Four dummy hoses hang on each of our 1:50 tiltrotators, and every one starts in a bright end fitting, so we need 12,000 fittings a year.

Upward, the fitting goes into a blind hole in a painted zinc block, 0.6 mm across and 0.7 deep. Downward, it takes the end of a soft PVC cord 0.55 across. Cord and fitting share one axis. The barrel of a cylinder passes beside it, with its surface 0.58 mm from that axis, and the next fitting's axis is 1.4 mm away. The hole leans 10° from square to the block's face, so that the fitting draws away from the barrel as it goes down.

The only load is a light tug from the cord when the model is tilted. The joint is never taken apart. It must look like a silver hose end and stay bright indoors.

At this size the fitting is best formed from wire with no cutting, and the hollow calls for a soft metal. Brass C260 is headed in two blows: the first extrudes the stub and upsets the sleeve, the second sinks the hollow.

The stub is 0.55 across and 0.6 long. It leaves a thin film for glue in the 0.6 hole and does not reach the bottom, so the shoulder stops against the block. Because the hole leans, it touches the hole's rim only on the side away from the barrel. That holds the fitting out by 0.04 and leaves a gap of up to about 0.2 on the barrel's side.

The sleeve is 0.9 across and 1.3 long, which keeps 0.13 from the barrel. Its hollow, 0.6 across and 0.7 deep, takes the cord with glue and leaves a wall of 0.15. Between hollow and stub, 0.6 stays solid.

The shoulder is bevelled by 0.1. A 3 µm nickel plating makes the brass silver.

The part in FreeCAD (millimetres):

```python
"""Ferrule."""

import FreeCAD as App
import Part
from FreeCAD import Vector

LEAD_IN = 0.1  # height of the shoulder's bevel
FERRULE_D, FERRULE_H = 0.9, 1.3
FERRULE_STUB = (0.55, 0.6)  # across, long
HOSE_HOLE, HOSE_GRIP = 0.6, 0.7
FERRULE_PROFILE = [(0, FERRULE_STUB[1]), (FERRULE_STUB[0] / 2, FERRULE_STUB[1]), (FERRULE_STUB[0] / 2, 0), (FERRULE_D / 2, -LEAD_IN), (FERRULE_D / 2, -FERRULE_H),
                   (HOSE_HOLE / 2, -FERRULE_H), (HOSE_HOLE / 2, HOSE_GRIP - FERRULE_H), (0, HOSE_GRIP - FERRULE_H)]

points = [Vector(x, 0, z) for x, z in FERRULE_PROFILE]
profile = Part.Face(Part.makePolygon(points + points[:1]))
pin = profile.revolve(Vector(0, 0, 0), Vector(0, 0, 1), 360)

result = pin
Part.show(result)
```
